A valve's switch box has a coloured position indicator on top. Design the window that covers it.

- The colours must be readable from a walkway, from the sides as well as from above.
- Pump rooms are hosed down: IP65 where the window meets the box.
- It stands on the cover's flat top, which is the datum. This face is round, 28.3 mm in radius, with four lugs of 11.5 mm diameter. Each lug has an M4 thread, 6.2 mm deep, at 21.5 mm either way from the axis.
- Under it is a fixed mask, a half ball of 23.2 mm radius centred on the axis at the datum. Only the window holds it down. Its pegs go 2 mm into the cover and must not come out.
- The valve's height limit leaves 77 mm above the datum.
- Yearly need: 3,000.

The window must be clear, and on top of the box it can be knocked, so I mould it in polycarbonate.

It is a half ball with a 2 mm wall, so the view is much the same from every side. Its inside radius of 23.5 mm leaves 0.3 mm over the mask: no rubbing, and far less lift than the 2 mm pegs need to escape.

A flange 3 mm thick and 56 mm across sits on the cover. A groove in its underside, 1.15 mm deep, takes a 50 x 1.5 O-ring, squeezed by 0.35 / 1.5 = 23%. The groove ends 26.75 mm from the axis, and the screw holes begin at 30.4 - 2.2 = 28.2 mm. Water that gets down past a screw is therefore still outside the seal.

Four lugs carry the M4 screws. Counterbores of 8 mm clear the 7 mm heads and leave 3 mm of plastic under them. Flange and lugs have 2 degrees of draft, and the half ball releases by its shape.

The model, in build123d:

```python
"""Dome."""

import math
from build123d import *

def slope(angle):
    return math.tan(math.radians(angle))


def corners(x, y):
    return [(x, y), (-x, y), (-x, -y), (x, -y)]


CROWN_R = 28.5
DOME_R, DOME_WALL, DOME_RIM, DOME_SCREWS, DOME_LUG_D, DOME_LUG_H = 25.5, 2, 3, corners(21.5, 21.5), 11.5, 6
DOME_SEAL, DOME_GROOVE = (50, 1.5), (2, 1.15)
DOME_COUNTERBORE = 8  # DIN 974, for M4


def outline(points):
    """A face through the points (u, v) or (u, v, corner radius)."""
    clockwise = sum(a[0] * b[1] - b[0] * a[1] for a, b in zip(points, points[1:] + points[:1])) < 0
    with BuildSketch() as sketch:
        with BuildLine():
            Polyline(*[p[:2] for p in (points[::-1] if clockwise else points)], close=True)
        make_face()
        for u, v, radius in (p for p in points if len(p) == 3):
            fillet(sketch.vertices().sort_by_distance((u, v, 0))[0], radius)
    return sketch.face()


def spun(profile, plane=Plane.XZ):
    """A profile (radius, height) revolved about the plane's second axis."""
    return Solid.revolve(plane * outline(profile), 360, Axis(plane.origin, plane.y_dir))


def ring(bore, outside, length, z=0):
    return spun([(bore / 2, z), (outside / 2, z), (outside / 2, z + length), (bore / 2, z + length)])


def post(d, z0, z1, draft=0):
    """A round boss or core of diameter d at z0, which widens by its draft toward z1."""
    return spun([(0, z0), (d / 2, z0), (d / 2 + abs(z1 - z0) * slope(draft), z1), (0, z1)])


def half_ball(r):
    return Solid.make_sphere(r, angle1=0)


with BuildPart() as dome:
    add(half_ball(DOME_R))
    add(post(2 * CROWN_R - 1, DOME_RIM, 0, 2))
    with Locations(*DOME_SCREWS):
        add(post(DOME_LUG_D - 0.4, DOME_LUG_H, 0, 2))
        add(post(DOME_COUNTERBORE, DOME_RIM, DOME_LUG_H, 2), mode=Mode.SUBTRACT)
        add(post(4.4, 0, DOME_RIM), mode=Mode.SUBTRACT)
    add(half_ball(DOME_R - DOME_WALL), mode=Mode.SUBTRACT)
    add(ring(sum(DOME_SEAL) - DOME_GROOVE[0], sum(DOME_SEAL) + DOME_GROOVE[0], DOME_GROOVE[1]), mode=Mode.SUBTRACT)

result = dome.part
```
